This is the wall that closes off a robot's left track, under a flat fender roof. Dimensions run out from the hull wall, forward of mid-track and up from the ground, in mm.

- The roof's underside is at 133 up; its edges are at 97 out and 265 fore and aft, with 22 mm corners. The two are welded.
- Two stays end at 95 out with M4 threads: one at -228 forward, 118 up, the other at 207 forward, 124 up. When the robot is lifted, the front one takes about 90 N.
- Moving and fixed track parts reach 92.6 out.
- At the front, an arm passes forward between 6 and 18 out.
- At the rear, the neighbouring cover ends 33 up.
- Keep at least 20 mm over the ground.
- Stones, water, hands on the lower edge.
- 200 a year.

One strip of 2 mm 5052 goes round three sides, so there is no seam at the corners. They are rolled to 22 mm outside, to match the roof. The sheet's inner face lies at 95, right on the stays' ends and 2.4 mm clear of the track.

The lower edge lies 25 mm over the ground along the middle and rises to 44 toward the ends. At the rear, the part next to the hull comes down to 33, level with the neighbouring cover. The front end stops at 19 out, a millimetre beside the arm.

Two 4.5 mm holes take the stays' screws. The 90 N presses on 4 × 2 mm of hole edge, which is 11 MPa, so plain sheet will do. Left square, the lower edge would be sharp to the hands, so it has a 0.3 mm break on each side, all the way along. The upper edge stays square for the weld.

The model, in FreeCAD:

```python
"""Left skirt. x = 0 is the robot's middle, so the hull wall lies at x = -165 and out is toward -x; y points forward from mid-track, and z up from the ground."""

import FreeCAD as App
import Part
from FreeCAD import Vector

RIGHT = Vector(1, 0, 0)
AFT = Vector(0, -1, 0)
UP = Vector(0, 0, 1)
CLEAR = {3: 3.4, 4: 4.5, 5: 5.5, 6: 6.6}
SHEET = 2
EDGE_BREAK = 0.3  # on both sides of the lower edge, for the hands
HULL_X = 165
DECK = 135
COWL_BOTTOM = 33
FENDER_X = 262
FENDER_Y = 265
FENDER_R = 22
SKIRT_BOTTOM, SKIRT_END, SKIRT_RISE = 25, 44, (168, 232)  # lower edge in the middle and at the ends; where it rises
STAYS = [(-228, 118), (207, 124)]
BELT_W = 50
BELT_X = 224
PLATE_T = 6
PLATE_X = HULL_X + PLATE_T
GUIDE_T = 12


def outline(points):
    """A face inside straight edges."""
    return Part.Face(Part.makePolygon(points + points[:1]))


def bend(sheet, x, radius):
    """Rounds the upright edges at x."""
    edges = [e for e in sheet.Edges if abs(e.CenterOfMass.x - x) < 1e-3 and e.BoundBox.ZLength > 1]
    return sheet.makeFillet(radius, edges)


side = -1

inner, outer = SKIRT_RISE
front_x = PLATE_X + GUIDE_T + 1
section = [
    (HULL_X, -FENDER_Y),
    (FENDER_X, -FENDER_Y),
    (FENDER_X, FENDER_Y),
    (front_x, FENDER_Y),
    (front_x, FENDER_Y - SHEET),
    (FENDER_X - SHEET, FENDER_Y - SHEET),
    (FENDER_X - SHEET, -FENDER_Y + SHEET),
    (HULL_X, -FENDER_Y + SHEET),
]
wall = outline([Vector(x, y, SKIRT_END) for x, y in section]).extrude(UP * (DECK - SHEET - SKIRT_END))
# the inside of each bend first, so that the sheet is never cut through
wall = bend(wall, FENDER_X - SHEET, FENDER_R - SHEET)
wall = bend(wall, FENDER_X, FENDER_R)

skirt = outline([Vector(FENDER_X - SHEET, y, z) for y, z in [
    (-outer, SKIRT_END), (-inner, SKIRT_BOTTOM), (inner, SKIRT_BOTTOM), (outer, SKIRT_END)]]).extrude(RIGHT * SHEET)
skirt = skirt.makeFillet(60, [e for e in skirt.Edges
                              if abs(e.CenterOfMass.z - SKIRT_BOTTOM) < 1e-3 and e.BoundBox.YLength < 1])

cowl = outline([Vector(x, -FENDER_Y + SHEET, z) for x, z in [
    (HULL_X, SKIRT_END), (HULL_X, COWL_BOTTOM), (BELT_X - BELT_W / 2, COWL_BOTTOM),
    (FENDER_X - FENDER_R - 4, SKIRT_END)]]).extrude(AFT * SHEET)

wall = wall.fuse([skirt, cowl]).removeSplitter()

for y, z in STAYS:
    wall = wall.cut(Part.makeCylinder(CLEAR[4] / 2, SHEET, Vector(FENDER_X - SHEET, y, z), RIGHT))

lower = [e for e in wall.Edges
         if e.CenterOfMass.z < SKIRT_END + 1 and e.Length > 1.5 * SHEET]  # the short edges run across the sheet
wall = wall.makeChamfer(EDGE_BREAK, lower)

if side < 0:
    wall = wall.mirror(Vector(0, 0, 0), RIGHT)

result = wall
Part.show(result)
```
